Design the suction mouth under a robot vacuum, between its drive wheels. Datum: robot centre on the floor; x forward, y to the left.

The chassis floor lies from z 9 to 11.5. For the mouth it has a recess up to z 10, x 3.85 to 46.15 and y ±58.15 with 10.15 mm corners. An opening of 12.7 × 34.7 mm with 5.35 mm corners leads on up to the bin's inlet, which is 10 × 32 mm with 4 mm corners, centred at x 25. A foam gasket 3 mm wide lies round that inlet on z 11.5. Screws of 2.2 mm go up into the chassis at (20, ±47.5); their heads are 4.2 mm across and 1.8 high.

The mouth also holds a rubber scraper against the chassis. The scraper's head is a band 3.6 mm wide and 1.1 high, through (38, ±46) and (16.5, ±15). Three leaves 1.2 mm thick hang from it to 0.6 mm above the floor.

About 2.4 l/s of air passes with sand and crumbs. The robot crosses door strips 5 mm high, in both directions. 60,000 a year; it should come off for cleaning.

Crossing strips in both directions decides the underside. Its lowest face is at z 7.2, clear of a 5 mm strip, and it slopes up at 13° all round to z 9. There the edge is sunk 1 mm into the chassis recess, so nothing catches on it.

The throat keeps the inlet's 10 × 32 mm. Its 306 mm² gives 8 m/s at 2.4 l/s, which lifts sand; a wider throat would slow the air. The lower edge is bevelled to let dirt in. A collar with a 1.2 mm wall carries the throat up to z 11.5, flush with the chassis floor, so the gasket covers the joint between them.

The scraper's head lies in a groove 1.1 mm deep in the top face, and its leaves pass through slots 1.4 mm wide. Screwing the mouth down traps it, without glue. At least 1.7 mm of material stays under the groove on the flat face.

The screw heads bear at z 8.8 in recesses. They end at z 7.0, which is 0.2 mm below the face but still 2 mm clear of a strip. All of it draws up and down, so a plain two-part mould makes it, in ABS.

The part in OpenSCAD (millimetres):

```openscad
// Mouth.

$fn = 96;
eps = 0.01;

DRAFT = 1;
FLOOR_Z = 9;  // floor clearance
SMALL_CLEAR = 2.4;
FLOOR_T = 2.5;
FLOOR_TOP = FLOOR_Z + FLOOR_T;
// suction throat: 2.4 l/s through its 306 mm2 is 8 m/s, at which sand and rice rise
SLOT_X = [20, 30];
SLOT_Y = 16;
SLOT_R = 4;
// its edge is sunk in the floor, and it slopes by 13 degrees all round, to ride over thresholds
MOUTH = [4, 46, -58, 58, 10];
MOUTH_Z = [7.2, 10];
MOUTH_RAMP = 13;
MOUTH_SPIGOT = 1.2;
MOUTH_SCREW_AT = [20, 47.5];
MOUTH_SEAT_Z = 8.8;
// a vee that leads the dirt to the throat; slit at its knees, so that it folds
SCRAPER_KNEE = [16.5, 15];
SCRAPER_TIP = [38, 46];
SCRAPER_SLIT = 1.8;
SCRAPER_T = 1.2;
SCRAPER_HEAD = [3.6, 1.1];
SCRAPER_BEND = 4;

face = MOUTH_Z[0];
top = MOUTH_Z[1];
wing = SCRAPER_TIP - SCRAPER_KNEE;
slant = atan2(wing.y, wing.x);

// The rounded box [x0, x1, y0, y1, r] stands at z0 and narrows toward z1; a negative angle widens it.
module drafted(box, z0, z1, angle = DRAFT, by = 0) {
    r0 = box[4] + by;
    r1 = r0 - abs(z1 - z0) * tan(angle);
    hull()
        for (x = [box[0] + box[4], box[1] - box[4]], y = [box[2] + box[4], box[3] - box[4]])
            translate([x, y, min(z0, z1)])
                cylinder(h = abs(z1 - z0), r1 = z0 < z1 ? r0 : r1, r2 = z0 < z1 ? r1 : r0);
}

module slot(z0, z1, angle = DRAFT, by = 0) {
    drafted([SLOT_X[0], SLOT_X[1], -SLOT_Y, SLOT_Y, SLOT_R], z0, z1, angle, by);
}

module post(d, z0, z1) {
    translate([0, 0, z0]) cylinder(h = z1 - z0, d = d);
}

// The middle leaf and the two wings, so thick to each side and longer by so much.
module scraper_leaves(half, by = 0) {
    gap = SCRAPER_SLIT / 2 - by;
    translate([SCRAPER_KNEE.x - half, gap - SCRAPER_KNEE.y])
        square([2 * half, 2 * (SCRAPER_KNEE.y - gap)]);
    for (side = [1, -1])
        translate([SCRAPER_KNEE.x, side * SCRAPER_KNEE.y])
            rotate(side * slant)
                translate([gap, -half])
                    square([norm(wing) + by - gap, 2 * half]);
}

module scraper_head(by = 0) {
    steps = 10;
    turn = 90 - slant;
    centre = SCRAPER_KNEE + SCRAPER_BEND * [1, -tan(turn / 2)];
    bend = [for (i = [0 : steps])
        let (a = 180 - turn * i / steps)
        centre + SCRAPER_BEND * [cos(a), sin(a)]];
    half_path = concat([[SCRAPER_KNEE.x, 0]], bend, [SCRAPER_TIP]);
    for (side = [0, 1])
        mirror([0, side])
            for (i = [0 : len(half_path) - 2])
                hull()
                    for (p = [half_path[i], half_path[i + 1]])
                        translate(p) circle(SCRAPER_HEAD[0] / 2 + by);
}

difference() {
    union() {
        hull() {
            drafted(MOUTH, FLOOR_Z, top, 0);
            drafted(MOUTH, FLOOR_Z, face, 90 - MOUTH_RAMP);
        }
        slot(top - eps, FLOOR_TOP, by = MOUTH_SPIGOT);
    }
    slot(FLOOR_TOP + eps, face - 1, -DRAFT);
    slot(face + 1.5, face - 0.5, -45, by = -0.2);  // bell mouth
    translate([0, 0, top - SCRAPER_HEAD[1]])
        linear_extrude(SCRAPER_HEAD[1] + eps) scraper_head(0.1);
    translate([0, 0, face - 1])
        linear_extrude(top - face + 1) scraper_leaves(SCRAPER_T / 2 + 0.1, 0.1);
    for (side = [1, -1])
        translate([MOUTH_SCREW_AT.x, side * MOUTH_SCREW_AT.y]) {
            post(SMALL_CLEAR, face - 1, top + 1);
            post(4.8, face - 1, MOUTH_SEAT_Z);
        }
}
```
